Background: six cables and hoses, packed to about 20 mm, run through the hollow gear unit of a robot's forearm. A liner must keep them off the gear's fast input shaft.

Requirements, in mm from the rear face of the gear's output flange, forward positive:

- The output flange has a Ø33 bore from 0 to 16; the liner is held there and turns with it, 200 degrees each way.
- The input shaft has a Ø36 bore from −130 to 0 and turns at up to 3800 rpm; no contact.
- Cables enter behind the shaft's rear end and must not touch its edge.
- In front, a soft seal allows the liner to stand out by up to 6.
- It must not work loose in either direction.
- 400 a year.

The liner carries only cables, so light aluminium tube is enough. It is turned, and anodised against wear by the moving sheaths.

Most of its length is 35 mm outside and 28 mm inside. That leaves 0.5 mm all round to the spinning shaft and about 4 mm round the packed cables. It starts 6 mm behind the shaft, so the cables meet the liner's edge first. Both ends of the bore are chamfered by 1 mm.

At the front it steps down to 33.08 mm, a press fit of 0.08 mm in the output flange. The step bears on the flange's rear face. On the other side a circlip sits in a groove at the flange's front, so the liner stays put even if the press fit relaxes. The groove leaves a wall of 1.65 mm, which is enough where no load passes. It is 1.6 mm wide and runs from 16 to 17.6, for the standard circlip for a 33 mm shaft (DIN 471) is 1.5 mm thick; a groove of 1.3 mm would be 0.2 mm too narrow to take it. The liner ends 4 mm in front of the flange.

The part in CadQuery (millimetres):

```python
"""Roll cable tube. Z points forward along its axis, and the rear face of the output flange is at z = 712."""

import cadquery as cq

ROLL_SEAM_X = 715
ROLL_PILOT_X = 728
ROLL_SHAFT_X = 582
TUBE_4_D = 33
CIRCLIP, CIRCLIP_GROOVE = (31.3, 38.5, 1.5), 1.6  # DIN 471, 33 x 1.5

ROLL_TUBE = (35, 28)


def roll_tube_profile():
    (r, bore), seat, low, shoulder, top = (d / 2 for d in ROLL_TUBE), TUBE_4_D / 2 + 0.04, ROLL_SHAFT_X - 6, ROLL_SEAM_X - 3, ROLL_PILOT_X + 4
    outside = [(r - 0.5, low), (r, low + 0.5), (r, shoulder), (seat, shoulder), (seat, top - 1.5), (seat - 0.5, top)]
    return outside, [(bore + 1, low), (bore, low + 1), (bore, top - 1), (bore + 1, top)]


outside, inside = roll_tube_profile()
tube = cq.Workplane("XZ").polyline(outside + inside[::-1]).close().revolve(360, (0, 0), (0, 1))

groove = (
    cq.Workplane("XY", origin=(0, 0, ROLL_PILOT_X))
    .circle(ROLL_TUBE[0] / 2)
    .circle(CIRCLIP[0] / 2)
    .extrude(CIRCLIP_GROOVE)
)

result = tube.cut(groove)
```
